A satellite receiver with a compass has to sit level on top of a helicopter's rounded tail. Design what goes between them; we need 150 a year.

The receiver weighs 220 g. Its flat base is 128 long, 92 wide and 4 thick, with two 4.2 × 13 mm tapping screws on the centre line, 54 ahead of and behind its middle. The tail's skin is 1.5 mm formed ASA, too thin for screws. You'll get its surface as a file: at the bracket it is some 105 wide, curves down about 25 mm by 42 mm out from the crown, and rises forward by about 2 mm in 100.

It lives outside under the rotor's wash, in sun, rain and spray. Keep magnetic metal away from the compass. Landing loads are small, about 7 N at 3 g.

The skin can't take screws, so the bracket is glued on, and its underside is the skin's own curve with a 0.15 mm gap for adhesive. That compound curve, at 150 a year, points to powder-printed PA12: no tool, and no metal of its own near the compass.

The body is 88 long and 92 wide, as wide as the receiver. It is hollow from below, with a 3 mm top, 3 mm end walls and 10 mm side walls that reach down over the shoulders of the tail, so the glue holds against sideways pushes too.

The receiver's screws lie outside the body, so two ears, 10 deep, run out to them. After the 4 mm base each screw bites 9 mm into a 3.2 mm hole. Ordinary tapping screws are hardened steel, which is magnetic, and these sit only 54 mm from the receiver's middle, so they are A4 stainless, which is softer but still forms its thread in PA12. Their depth sets the height: the seat is about 16 mm above the crown, which keeps the ears at least 5 mm clear of the skin. Three 13 mm holes cross the side walls. Rain and spray blow in through them, and the holes alone can't let it all out: they end 6 to 7 mm above the skin at the walls' inner faces, so a puddle would stay against the glue on each side. A slot 5 mm wide therefore runs from the rear hole in each wall down through the underside. The tail falls toward the rear, so water runs to it; behind the slot the skin drops only some 0.3 mm more to the end wall, which leaves no more than a film. The slots must be kept free of glue.

The model, in build123d:

```python
"""Pod bracket, drawn where it sits on the helicopter: x points forward and z up.
The receiver's middle is at x = -1026, y = 0, and its base rests at z = 650."""

import math
from build123d import *

POD_X = -1026
FAIRING_T = 1.5
BOND = 0.15
BODY_SOFT = (0.4, 0.4, 0.4, 0.4)
TAIL_BODY = [(-1560, 526, (24, 529), (40, 556), (41, 598), (23, 627), 630), (-1115, 509, (29, 513), (49, 545), (50, 594), (27, 628), 632),
             (-760, 496, (34, 501), (58, 538), (58, 592), (30, 634), 639), (-592, 490, (38, 495), (64, 535), (64, 594), (34, 640), 645)]
TOP = Plane.XY
SIDE = Plane.XZ
ADD = Mode.ADD
CUT = Mode.SUBTRACT


def outline(points, r=0):
    """A polygon with its corners rounded by r, or by a point's third number."""
    face = Face(Wire.make_polygon([p[:2] for p in points]))
    for u, v, radius in [(*p, r)[:3] for p in points]:
        if radius:
            face = face.fillet_2d(radius, [face.vertices().sort_by_distance((u, v, 0))[0]])
    return face


def rect(u0, u1, v0, v1, r=0):
    return outline([(u0, v0), (u1, v0), (u1, v1), (u0, v1)], r)


def slab(sketch, start, end, on=TOP, mode=ADD):
    """Extrudes a sketch between two levels of a plane."""
    return extrude(on.offset(start) * sketch, amount=end - start, dir=on.z_dir, mode=mode)


def bosses(centres, d, start, end, on=TOP, mode=ADD):
    add([Solid.make_cylinder(d / 2, end - start, Plane(on.from_local_coords((u, v, start)), on.x_dir, on.z_dir)) for u, v in centres], mode=mode)


def holes(centres, d, start, end, on=TOP):
    bosses(centres, d, start, end, on, CUT)


def even(rows, count):
    """Rows at even steps, on curves that pass through the given ones and never overshoot them."""
    steps = [math.hypot(b[0] - a[0], 2 * max(abs(v - u) for u, v in zip(a[1:], b[1:]))) for a, b in zip(rows, rows[1:])]
    rates = [[(v - u) / h for u, v in zip(a, b)] for a, b, h in zip(rows, rows[1:], steps)]
    slopes = [rates[0], *([2 * p * q / (p + q) if p * q > 0 else 0 for p, q in zip(a, b)] for a, b in zip(rates, rates[1:])), rates[-1]]
    out = []
    for i in range(count):
        s, k = i * sum(steps) / (count - 1), 0
        while k < len(steps) - 1 and s > steps[k]:
            s, k = s - steps[k], k + 1
        t, h = s / steps[k], steps[k]
        out.append([(1 + 2 * t) * (1 - t) ** 2 * a + t * (1 - t) ** 2 * h * p + t * t * (3 - 2 * t) * b + t * t * (t - 1) * h * q for a, b, p, q in zip(rows[k], rows[k + 1], slopes[k], slopes[k + 1])])
    return out


def hull(rows, soft, wall=0.0, half=False, grow=0.0, count=20, at=Plane.XY, spine=0.45):
    """A smooth solid along X, symmetric about y = 0. A row is x, the keel's z, the (y, z) of each line of the side from the
    bottom up, and the crown's z; soft says how far each line is rounded, spine the same of keel and crown. grow moves the
    surface outward; half gives the side y > 0 only; with wall, that side is a skin of this thickness, laid over the rows.
    count: sections; with none, it is ruled."""
    soft, ruled = [spine, *soft, spine, *soft[::-1]], not count
    rows = [(r[0], r[1], *(v for p in r[2:-1] for v in p), r[-1]) for r in rows]
    nets, wires, count = [], [], count or len(rows)
    for x, keel, *side, crown in rows if ruled else even(rows, count):
        flank = [Vector(x, y, z) for y, z in zip(side[::2], side[1::2])]
        ring = [Vector(x, 0, keel), *flank, Vector(x, 0, crown), *(Vector(x, -p.Y, p.Z) for p in flank[::-1])]
        nets.append([(p + (ring[j - 1] - p) * f, p, p + (ring[(j + 1) % len(ring)] - p) * f) for j, (p, f) in enumerate(zip(ring, soft))])

    def corners(i, by):
        out = []
        for (a, p, b), back, ahead in zip(nets[i], nets[max(i - 1, 0)], nets[min(i + 1, count - 1)]):
            na, nb = (p - a).cross(ahead[0] - back[0]).normalized(), (b - p).cross(ahead[2] - back[2]).normalized()
            moved = [a + na * by, p + (na + nb) * (by / (1 + na.dot(nb))), b + nb * by]
            if i in (0, count - 1):  # the end sections stay flat
                slant = 1 / (1 - (na + nb).normalized().X ** 2) if by > 0 else 1
                moved = [o + (Vector(o.X, q.Y, q.Z) - o) * slant for o, q in zip((a, p, b), moved)]
            out.append(moved)
        if half or wall:
            (a, p, b), (c, q, d) = out[0], out[len(out) // 2]
            out = [[(a + 2 * p + b) / 4, (p + b) / 2, b], *out[1:len(out) // 2], [c, (c + q) / 2, (c + 2 * q + d) / 4]]
        return out

    for i in range(count):
        loop = corners(i, grow + wall) + [c[::-1] for c in corners(i, grow)[::-1] if wall]
        wires.append(at * Wire([e for c, d in zip(loop, loop[1:] + loop[:1]) for e in (Edge.make_bezier(*c), Edge.make_line(c[2], d[0]))]))
    return Solid.make_loft(wires, ruled)


POD_Z, POD_BOLTS = 650, [(POD_X - 54, 0), (POD_X + 54, 0)]

with BuildPart() as bracket:
    slab(outline([(-44, 608), (-30, 608), (-24, 612), (24, 612), (30, 608), (44, 608), (44, POD_Z), (-44, POD_Z)], 2).moved(Pos(POD_X, 0)), -46, 46, SIDE)
    slab(rect(POD_X - 41, POD_X + 41, -36, 36), 600, POD_Z - 3, mode=CUT)
    slab(rect(POD_X - 62, POD_X + 62, -9, 9, 6), POD_Z - 10, POD_Z)
    holes([(POD_X + u, 632) for u in (-26, 0, 26)], 13, -46, 46, SIDE)
    slab(rect(POD_X - 28.5, POD_X - 23.5, 600, 632), -46, 46, SIDE, CUT)  # drains the hollow; keep it free of glue
    holes(POD_BOLTS, 3.2, POD_Z - 10, POD_Z)  # for A4 stainless screws, as ordinary ones are magnetic
    add(hull(TAIL_BODY, BODY_SOFT, grow=FAIRING_T + BOND, count=10), mode=CUT)

result = bracket.part
```
